When a vise is opened, its screw pulls the slack jaw back, and this collar keeps the screw from sliding inward; the clamping force never passes through it. From a flat seat, sunk 1.3 mm into the outer face of the body's screw boss, outward: the screw's journal is 11.95 mm in diameter up to 11.6 mm, where its hexagon begins and a crank socket of 19 mm diameter butts against the collar. A groove in the journal, 11 mm in diameter and 5 mm wide, is centred 5.85 mm out. The seat is 23 mm in diameter, and the boss has an 18 mm bore in it. Inside that bore, 0.9 mm deep, lies a bush, with a wave spring (12.5 × 17.5 mm, 0.25 mm thick) between it and the collar. End play should be 0.1 mm, set at assembly. Oil, fluid and chips surround it. Make 3,000 a year.

The loads are small and the work is all turning and drilling, so the collar is free-cutting steel, 11SMnPb30, blackened against the wet.

It is 11.5 mm long, which fills the space between boss and socket and leaves the 0.1 mm of end play. The bore is reamed to 12 mm. The outside is 18 mm, a 3 mm wall that carries an M4 cross hole at mid-length. A 4 mm grub screw through it locks into the groove, and stands 0.5 mm proud of the collar.

The inner end has a flange, 22 mm across and 1.5 mm thick. It spans the 18 mm bore and meets the boss's seat while the spring still has 0.9 mm of height, so the spring is never crushed flat. The flange also clears the 23 mm seat's edge by 0.5 mm all round. The outer edge is chamfered.

CAD program (FreeCAD, mm):

```python
"""Collar. Z = 0 is the outer end, against the crank socket; Z runs inward to the flange at the boss."""

import FreeCAD as App
import Part
from FreeCAD import Vector

EDGE = 0.5
JOURNAL_D = 12
COLLAR_D, COLLAR_L = 18, 11.5
COLLAR_FLANGE_D = 22
COLLAR_FLANGE_T = 1.5
GRUB = (4, 4)

grub_hole = Part.makeCylinder(
    GRUB[0] / 2, COLLAR_D, Vector(0, 0, COLLAR_L / 2), Vector(1, 0, 0)
)

collar = Part.makeCylinder(COLLAR_D / 2, COLLAR_L)
outer_edges = [e for e in collar.Edges if e.BoundBox.ZMax < EDGE]
collar = collar.makeChamfer(EDGE, outer_edges)

flange = Part.makeCylinder(
    COLLAR_FLANGE_D / 2, COLLAR_FLANGE_T, Vector(0, 0, COLLAR_L - COLLAR_FLANGE_T)
)
bore = Part.makeCylinder(JOURNAL_D / 2, COLLAR_L + 2, Vector(0, 0, -1))

result = collar.fuse(flange).removeSplitter().cut(bore).cut(grub_hole)
Part.show(result)
```
